Design the body that pitches in the forearm's fork of a small robot and holds the roll drive. Datum: wrist centre; y along the pitch axis, t along the tool.

- Fork: gap 57 mm, closed 67 mm behind the centre.
- Pitch drive: output face at y = -24, 24 mm pilot, six M3 on 13 mm, screwed from inside. A fixed 38 mm collar around it reaches y = -26.5.
- Opposite: a hollow spindle with a 38 mm foot seats at y = 26, with four M3 on 26 mm and two air ways between them.
- Stop: a fixed 5 mm pin, straight behind the centre at radius 35.5, reaches in to y = 22 and carries an 8 mm sleeve to y = 22.5; travel ±90°.
- Roll drive, along t: motor 25 mm square, 46 long, its leads leaving through the spindle; 8 mm adapter; reducer 41 mm square, four M3 on 46 mm, output face at t = 38.
- Front cap: seats at t = 41, four M4 on 62 x 38 mm, two air ways at 23.3 mm toward the spindle.
- Zero: with the tool straight ahead, a 4 mm pin through the fork's cheek on the spindle side enters the body at t = 35.5.

Pitch torque peaks at 10 N m. 600 a year.

Three sides of this small block carry precise seats, so I mill it from solid 6061 in three set-ups: reducer side, spindle side and front. It is tumbled, and painted with its seats masked.

Outside it is a barrel of 45 mm radius and 54 mm width. That clears the fork by 1.5 mm on each side and its closed end by 22 mm.

The front opens into a 41 mm square bay, whose ledge at t = 10 carries adapter and reducer. Behind it a narrower bay takes the motor, with extra room toward the spindle for its leads. A 6 mm web between motor bay and pitch drive takes the six output screws. They are driven through a 19.5 mm hole from the spindle side, which later passes the leads.

A curved track, 9 mm wide, lets the stop sleeve run through 180°. Drilled holes from spindle seat and front face meet inside and carry the air without hoses. Two side pockets remove weight.

The part in build123d (millimetres):

```python
"""Wrist housing, drawn about the wrist centre: z is the brief's t, along the tool, and x points up."""

import math
from collections import namedtuple
from functools import cache
from build123d import *

PITCH_RANGE = (-90, 90)
OVERRUN = 1  # from the end of a range to its buffer
FORK_Y = 28.5
WRIST_R, WRIST_Y, WRIST_FACE_T, WRIST_BEVEL = 45, 27, 41, 7
EDGE_BREAK = 0.5  # on the milled edges that a hand meets
BALL_684 = (4, 9, 4)
Gear = namedtuple("Gear", "size od length out proud out_pcd out_screw out_n pcd spigot spigot_h floor seat bearing")
GEAR_11 = Gear(11, 41, 20, 24, 4, 13, 3, 6, 46, 32, 1, 10, 10, BALL_684)  # a square housing
CASE_PILOT = (38, 1.5)
PITCHES = {2.5: 0.45, 3: 0.5, 4: 0.7, 5: 0.8, 8: 1.25, 10: 1.5}
CLEARANCE = {2.5: 2.9, 3: 3.4, 4: 4.5, 5: 5.5, 8: 9}
COUNTERBORES = {2.5: 5.3, 3: 6.4, 4: 8}  # a head has twice the room that its shank has
PITCH_STOP_R = 35.5
STOP_SHANK = 8
STOP_TIP = (5, 7)
MASTER_D = 4
PITCH_CAP_Y = 44
AIR_D = 2.5
SPINDLE_PCD = 26
WRIST_AIR_Y = 23.3
SPINDLE_FOOT = 38
LEDGE_T = 10
MOTOR_BAY = (26.6, -18, 20)
BAY_END_T = -38
WRIST_CAP_SCREWS = (62, 38)


def outline(points, plane=Plane.XY):
    """A polygon; a third number rounds that corner."""
    with BuildSketch(plane) as sketch:
        with BuildLine():
            Polyline([p[:2] for p in points], close=True)
        make_face()
        for p in points:
            if len(p) > 2:
                fillet(sketch.vertices().sort_by_distance((*p[:2], 0))[0], p[2])
    return sketch.sketch


def side(y):
    """The plane of a side view, at y."""
    return Plane.XZ.offset(-y)


def across(sketch, y0, y1, mode=Mode.ADD, taper=0):
    """Extrudes a side view from y0 to y1."""
    return extrude(side(y0) * sketch, amount=abs(y1 - y0), dir=(0, y1 - y0, 0), taper=taper, mode=mode)


def disc(d, at=(0, 0)):
    with BuildSketch() as sketch:
        with Locations(at):
            Circle(d / 2)
    return sketch.sketch


def polar(r, angle, about=(0, 0)):
    return about[0] + r * math.cos(math.radians(angle)), about[1] + r * math.sin(math.radians(angle))


def ring(pcd, n, start=0, about=(0, 0)):
    return [polar(pcd / 2, start + k * 360 / n, about) for k in range(n)]


def corners(w, h, about=(0, 0)):
    return [(about[0] + i * w / 2, about[1] + j * h / 2) for i, j in ((-1, -1), (1, -1), (1, 1), (-1, 1))]


def pad(w, h, r, about=(0, 0)):
    return outline([(*p, r) if r else p for p in corners(w, h, about)])


def upright(sketch, z0, z1, mode=Mode.ADD, taper=0):
    """Extrudes a plan from z0 to z1."""
    return extrude(Plane.XY.offset(z0) * sketch, amount=abs(z1 - z0), dir=(0, 0, z1 - z0), taper=taper, mode=mode)


def arc_slot(r, width, angles, about=(0, 0)):
    with BuildSketch() as slot:
        SlotArc(Edge.make_circle(r, Plane((*about, 0)), *angles), width)
    return slot.sketch


Holes = namedtuple("Holes", "places d depth blind tap tap_depth bore sink ream", defaults=(False, 0, 0, None, 0, False))


def on_top(z, points):
    return [Pos(x, y, z) for x, y in points]


def on_side(y, points):
    return [Pos(x, y, z) * Rot(-math.copysign(90, y), 0, 0) for x, z in points]


def tapped(places, m, depth, blind=False):
    return Holes(places, round(m - PITCHES[m], 2), depth + 3 * PITCHES[m] * blind, blind, m, depth)


def cleared(places, m, depth, sunk=0, countersunk=False):
    return Holes(places, CLEARANCE[m], depth, bore=(COUNTERBORES[m], sunk) if sunk else None, sink=2.24 * m * countersunk)


def drill(*patterns):
    """Cuts each pattern: counterbore or countersink, thread at its major diameter, bore and drill point."""
    for h in patterns:
        mouth = (h.tap or h.d) / 2
        steps = [(h.bore[0] / 2, 0), (h.bore[0] / 2, h.bore[1]), (mouth, h.bore[1])] if h.bore else [(h.sink / 2, 0), (mouth, h.sink / 2 - mouth)] if h.sink else [(mouth, 0)]
        steps += [(mouth, h.tap_depth), (h.d / 2, h.tap_depth), (h.d / 2, h.depth)] if h.tap and h.blind else [(mouth, h.depth)]
        with BuildPart(mode=Mode.PRIVATE) as cutter:
            revolve(outline([(r, -z) for r, z in [(0, 0), *steps, (0, h.depth + 0.3 * h.d * h.blind)]], Plane.XZ), Axis.Z)
        with Locations(*h.places):
            add(cutter.part, mode=Mode.SUBTRACT)


@cache
def wrist_view():
    r, t, bevel = WRIST_R, WRIST_FACE_T, WRIST_BEVEL
    with BuildSketch() as view:
        with BuildLine():
            ThreePointArc((-r, 0), (0, -r), (r, 0))
            Polyline((r, 0), (r, t - bevel), (r - bevel, t), (bevel - r, t), (-r, t - bevel), (-r, 0))
        make_face()
    return view.sketch


RING_START_Y = FORK_Y + 0.5
SPINDLE_Y = WRIST_Y - 1
AIR_X = polar(SPINDLE_PCD / 2, 45)[0]
WRIST_AIR = [(-AIR_X, WRIST_AIR_Y), (AIR_X, WRIST_AIR_Y)]
PITCH_FACE_Y, ACCESS_D = PITCH_CAP_Y - GEAR_11.length, 19.5
WRIST_HOLES = {
    "pitch output": cleared(on_side(-PITCH_FACE_Y, ring(GEAR_11.out_pcd, GEAR_11.out_n)), 3, PITCH_FACE_Y + MOTOR_BAY[1]),
    "spindle": tapped(on_side(SPINDLE_Y, ring(SPINDLE_PCD, 4)), 3, 6, blind=True),
    "air in": Holes(on_side(SPINDLE_Y, [(x, AIR_X) for x, _ in WRIST_AIR]), 2, SPINDLE_Y - WRIST_AIR_Y, True),
    "cap": tapped(on_top(WRIST_FACE_T, corners(*WRIST_CAP_SCREWS)), 4, 9, blind=True),
    "roll drive": tapped(on_top(LEDGE_T, ring(GEAR_11.pcd, 4, 45)), 3, 6.5, blind=True),
    "air out": Holes(on_top(WRIST_FACE_T, WRIST_AIR), AIR_D, WRIST_FACE_T - 8, True),
    "mastering": Holes(on_side(WRIST_Y, [(0, PITCH_STOP_R)]), MASTER_D, WRIST_Y - GEAR_11.od / 2, ream=True),
}


def wrist_track():
    spare = OVERRUN - math.degrees(0.5 / PITCH_STOP_R)
    return arc_slot(PITCH_STOP_R, STOP_SHANK + 1, (270 + PITCH_RANGE[0] - spare, 270 + PITCH_RANGE[1] + spare))


def reducer_bay():
    return pad(GEAR_11.od, GEAR_11.od, 4.5)


def motor_bay():
    w, y0, y1 = MOTOR_BAY
    return pad(w, y1 - y0, 8.2, (0, (y0 + y1) / 2))


def wrist_pocket(way):
    """Lightening, hidden behind the fork's cheek."""
    return outline([(way * x, z, 6.2) for x, z in ((16.5, -41), (31, -30), (42, -10), (42, 10), (35, 25), (23.5, 25), (23.5, -1), (16.5, -8))])


WRIST_POCKET_Y, TRACK_FLOOR_Y = 18, RING_START_Y - STOP_TIP[1] - 0.5

with BuildPart() as wrist:
    across(wrist_view(), -WRIST_Y, WRIST_Y)
    chamfer(wrist.edges().filter_by(Plane.XZ), EDGE_BREAK)
    upright(reducer_bay(), LEDGE_T, WRIST_FACE_T, Mode.SUBTRACT)
    upright(motor_bay(), BAY_END_T, LEDGE_T, Mode.SUBTRACT)
    across(disc(CASE_PILOT[0] + 2), -WRIST_Y, -SPINDLE_Y, Mode.SUBTRACT)
    drill(Holes(on_side(-SPINDLE_Y, [(0, 0)]), GEAR_11.out, SPINDLE_Y - PITCH_FACE_Y, sink=GEAR_11.out + 0.8))
    across(disc(SPINDLE_FOOT), SPINDLE_Y, WRIST_Y, Mode.SUBTRACT)
    across(disc(ACCESS_D), MOTOR_BAY[1], WRIST_Y, Mode.SUBTRACT)
    across(wrist_track(), TRACK_FLOOR_Y, WRIST_Y, Mode.SUBTRACT)
    for way in (-1, 1):
        across(wrist_pocket(way), -WRIST_Y, WRIST_POCKET_Y, Mode.SUBTRACT)
    drill(*WRIST_HOLES.values())

result = wrist.part
```
